An extinguishing bomb with 90 kg of dry powder is dropped from a drone and must split along its belly when it lands. This part closes its front end. Datum: front edge of the barrel, z forward.

- The barrel is a rolled aluminium sheet, 391 inside and 2.5 thick. Only its top 90° is fixed to this part for good.
- Below that, the barrel's two sides must be free to swing open. Until then, soft 4 mm rivets hold their corners to this part, at z = -10, 3° either side of the bottom. A bead of non-setting butyl seals the lap where it isn't welded.
- A plastic cap closes the tip, with a spigot of 15.7 diameter and 2.7 long.
- The nose often strikes first, at 34 m/s or more.
- It hangs outdoors under the aircraft, and may reach 130 forward of the barrel.
- 60 a year.

The sides can only swing outward if this part sits inside them. So a plain skirt, 391 mm across, runs 20 mm into the barrel, and nothing hooks over the outside.

A round shell at 60 a year suits spinning: one mandrel, no press tool. Sheet 5052 of 2.5 mm spins and welds well, and matches the barrel's thickness at the joint.

Ahead of the barrel the skirt continues for 7 mm. Then the wall turns in on radii of 24, 110 and 272 mm, each tangent to the next, so the tool never meets a sharp corner. The nose ends 115 mm ahead of the barrel. That blunt shape holds more powder than a pointed one of the same length.

A 16 mm hole at the tip takes the cap's spigot. Two 4.2 mm holes in the skirt take the corner rivets. The paint goes on after welding.

CAD program (CadQuery, mm):

```python
"""Bomb nose."""

import math
import cadquery as cq


def sin(angle):
    return math.sin(math.radians(angle))


def cos(angle):
    return math.cos(math.radians(angle))


def polar(r, angle, *z):
    return (r * cos(angle), r * sin(angle), *z)


BOMB_D = 396
BOMB_WALL = 2.5
NOSE_KNUCKLE, NOSE_TURNS, NOSE_HOLE, NOSE_SKIRT = 110, (20, 56), 16, 7
SKIRT_R, SKIRT_LAP, SKIRT_BLEND = BOMB_D / 2 - BOMB_WALL, 20, 24  # the skirt runs on inside the barrel
RIVET_L = 11
RIVET_HOLE = 4.2
RIVET_ANGLE = 3
CROWN_NOSE = (SKIRT_R - SKIRT_BLEND * (1 - cos(NOSE_TURNS[0])) - NOSE_KNUCKLE * (cos(NOSE_TURNS[0]) - cos(NOSE_TURNS[1]))) / cos(NOSE_TURNS[1])


def radial(r, angle, z):
    """A plane facing outwards; x points down."""
    return cq.Plane(origin=polar(r, angle, z), xDir=(0, 0, -1), normal=polar(1, angle, 0))


def nose_body(wall):
    """The solid nose, its outline set in by wall."""
    a, b = NOSE_TURNS
    x, z = SKIRT_R - wall, NOSE_SKIRT
    outline = cq.Workplane("XZ").moveTo(0, -SKIRT_LAP).lineTo(x, -SKIRT_LAP).lineTo(x, z)
    for radius, start, end in [(SKIRT_BLEND, 0, a), (NOSE_KNUCKLE, a, b), (CROWN_NOSE, b, 90)]:
        x += (radius - wall) * (cos(end) - cos(start))
        z += (radius - wall) * (sin(end) - sin(start))
        outline = outline.tangentArcPoint((x, z), relative=False)
    return outline.close().revolve(360, (0, 0, 0), (0, 1, 0))


def make_bomb_nose():
    nose = nose_body(0).cut(nose_body(BOMB_WALL))
    nose = nose.cut(cq.Workplane("XY").circle(NOSE_HOLE / 2).extrude(BOMB_D / 2))
    # the two corner rivets, either side of the bottom
    for angle in (RIVET_ANGLE, -RIVET_ANGLE):
        spot = radial(BOMB_D / 2, angle, -SKIRT_LAP / 2)
        nose = nose.cut(cq.Workplane(spot).circle(RIVET_HOLE / 2).extrude(-RIVET_L))
    return nose


result = make_bomb_nose()
```
